A small underwater lamp has to be held beside an upright of the vehicle's frame. The lamp is a cylinder of 36 mm diameter and 50 mm length, about 0.15 kg, lying fore and aft. Its rear 32 mm is smooth; three grooves follow, and a bezel of 42 mm diameter covers the front 7 mm and stands 6 mm beyond it, so the holder goes on from the rear. Its axis is 36 mm from the upright's face. The upright is 15 mm wide, with a slot for M4 nuts down its middle; use two screws, 28 mm above and below the lamp's axis.

The pilot's crew must be able to turn the lamp and slide it fore and aft, then lock it with hand tools. Apart from the lamp's weight there is no load worth counting. Sea water to 50 m. Six a year.

Freeing and locking the lamp with hand tools calls for a slit band with a pinch screw. The band is 5 mm thick round a 36 mm bore, and 15 mm long, the width of the upright.

The 2 mm slit lets the bore close by 2 / π = 0.6 mm, ample for a turned lamp body. An M3 screw crosses two 4 mm ears, 9.5 mm outside the bore, where its head clears the band.

An 18 mm wide stem bridges the gap to a foot 66 mm long and 4 mm thick, which takes the two M4 screws. A 5 mm radius eases each corner between stem and foot.

It is printed in PETG, which stands sea water and bends a little without cracking. Lying flat on the bed, its layers run round the band, so the pinch screw pulls along them and not across.

The part in CadQuery (millimetres):

```python
"""Spot clamp.

The lamp's axis is z, from one end of the band; x runs along the upright, whose face lies at y = -36.
"""

import cadquery as cq

CLEAR = {2.5: 2.9, 3: 3.4, 4: 4.5, 5: 5.5, 6: 6.6}
SPAN = 500
INNER = SPAN / 2
RAIL = 15
CLAMP_BAND = 5
CLAMP_FOOT = 4
CLAMP_EAR = 4
CLAMP_PINCH = 9.5
SPOT_SLIT = 2
SPOT_X = 199
SPOT = 36
SPOT_SCREW = 28

bore = SPOT
slit = SPOT_SLIT
reach = INNER - RAIL - SPOT_X
screw = SPOT_SCREW

half, stem, sole, pinch, ear = screw + 5, bore / 4, CLAMP_FOOT - reach, bore / 2 + CLAMP_PINCH, slit / 2 + CLAMP_EAR

band = cq.Workplane("XY").circle(bore / 2 + CLAMP_BAND).extrude(RAIL)

foot = (
    cq.Workplane("XY")
    .polyline([(-half, -reach), (half, -reach), (half, sole), (stem, sole), (stem, 0), (-stem, 0), (-stem, sole), (-half, sole)])
    .close()
    .extrude(RAIL)
    .edges("|Z").edges("<X or >X").edges(">Y")
    .fillet(1.5)
    .edges("|Z")
    .edges(cq.selectors.BoxSelector((-stem - 1, sole - 1, -1), (stem + 1, sole + 1, RAIL + 1)))
    .fillet(5)
)

ears = (
    cq.Workplane("XY")
    .box(2 * ear, pinch + 4, RAIL, centered=(True, False, False))
    .edges("|Z")
    .fillet(1.5)
)

pinch_hole = (
    cq.Workplane("YZ", origin=(-ear, pinch, RAIL / 2))
    .circle(CLEAR[3] / 2)
    .extrude(2 * ear)
)
foot_holes = (
    cq.Workplane("XZ", origin=(0, -reach, RAIL / 2))
    .pushPoints([(-screw, 0), (screw, 0)])
    .circle(CLEAR[4] / 2)
    .extrude(-CLAMP_FOOT)
)

clamp = (
    band.union(foot)
    .union(ears)
    .cut(cq.Workplane("XY").circle(bore / 2).extrude(RAIL))
    .cut(cq.Workplane("XY").box(slit, bore, RAIL, centered=(True, False, False)))
    .cut(pinch_hole)
    .cut(foot_holes)
)

result = clamp
```
